A short crosswise rod near the front of a kit car carries the post under its receiver board. Distances run from the car's centreline to the right.

- The side beam, from 15.4 to 21.6 mm, and the post's eye, from 9.2 to 15.4 mm, have the same twelve-point hole, 6.28 mm over the flats with rounded points 7.0 mm across.
- Inboard of the eye, leave room on the rod for one more 6.2 mm thick kit piece.
- A motor begins at 26 mm.
- The post must not turn on the rod. Pushing a plug into the board puts up to 100 N mm of bending and 70 N mm of twist into it.
- A child pushes it in by hand, with about 35 N at the beam and 20 N at the eye.
- One per car, 20,000 a year.

Twist rules out a round rod, so this is a hexagon, 6.2 mm over the flats, moulded in ABS. It is 0.08 mm smaller than the holes. Only four beads, 0.1 mm high, touch, which makes the fit 0.12 mm tight and keeps the push within a child's reach.

The length is 20 mm: 0.6 mm of lead-in outside the beam, 12.4 mm through beam and eye, and 7 mm inboard for the extra piece. Both tips taper, so it can go in either way round.

Four grooves leave two ribs on a central column. Seven 1.6 mm holes core out the thick middle and lie in line with the mould's pull, so no side cores are needed. Set with its ribs upright, the section modulus is about 19 mm³, and 100 N mm gives about 5 MPa.

CAD program (CadQuery, mm):

```python
"""Front shaft. x runs along it to the car's right, from its middle, 12.2 mm right of the centreline; y is up."""

import math
import cadquery as cq

FLATS = 6.2  # across a shaft's flats, and a beam's thickness
BEAD_H, BEAD_W, BEAD_AT = 0.1, 0.25, 1.15  # four crush beads make a push fit 0.12 tight: about 35 N in a beam, 20 N in an eye
SHAFT_CORNER = 0.3
RIB_TIP = 3.4  # from a shaft's axis
RIB_T = 2.2
LEAD_IN = 0.6
SMALL_HOLE, SMALL_PITCH = 1.6, 2.5
FRONT_SHAFT_L = 20


def slope(angle):
    return math.tan(math.radians(angle))


def shaft_section():
    """A hexagon with four grooves: ribs along x, flats with two crush beads each toward y."""
    corner, top, edge = FLATS / math.sqrt(3), FLATS / 2, FLATS / 2 * slope(30)
    quarter = [(RIB_TIP, (corner - RIB_TIP) / slope(30)), (corner - RIB_T / 2 * slope(30), RIB_T / 2), (edge + 0.1, RIB_T / 2)]
    quarter += [(edge, top - SHAFT_CORNER), (edge - SHAFT_CORNER, top)]
    quarter += [(BEAD_AT + BEAD_W / 2, top), (BEAD_AT, top + BEAD_H), (BEAD_AT - BEAD_W / 2, top)]
    half = quarter + [(-x, y) for x, y in quarter[::-1]]
    return half + [(-x, -y) for x, y in half]


def shaft(start, end):
    """A length of kit shaft along x, flats toward z, with a lead-in at each free tip."""
    rows = [(start, 0.85), (start + LEAD_IN, 1), (end - LEAD_IN, 1), (end, 0.85)]
    sections = [
        cq.Wire.makePolygon([cq.Vector(x, y * size, z * size) for y, z in shaft_section()], close=True)
        for x, size in rows
    ]
    return cq.Workplane(obj=cq.Solid.makeLoft(sections, True))


length = FRONT_SHAFT_L

holes = (
    cq.Workplane("XY")
    .workplane(offset=-FLATS)
    .rarray(SMALL_PITCH, 1, int((length - 4) / SMALL_PITCH) + 1, 1)
    .circle(SMALL_HOLE / 2)
    .extrude(2 * FLATS)
)

result = shaft(-length / 2, length / 2).cut(holes)
```
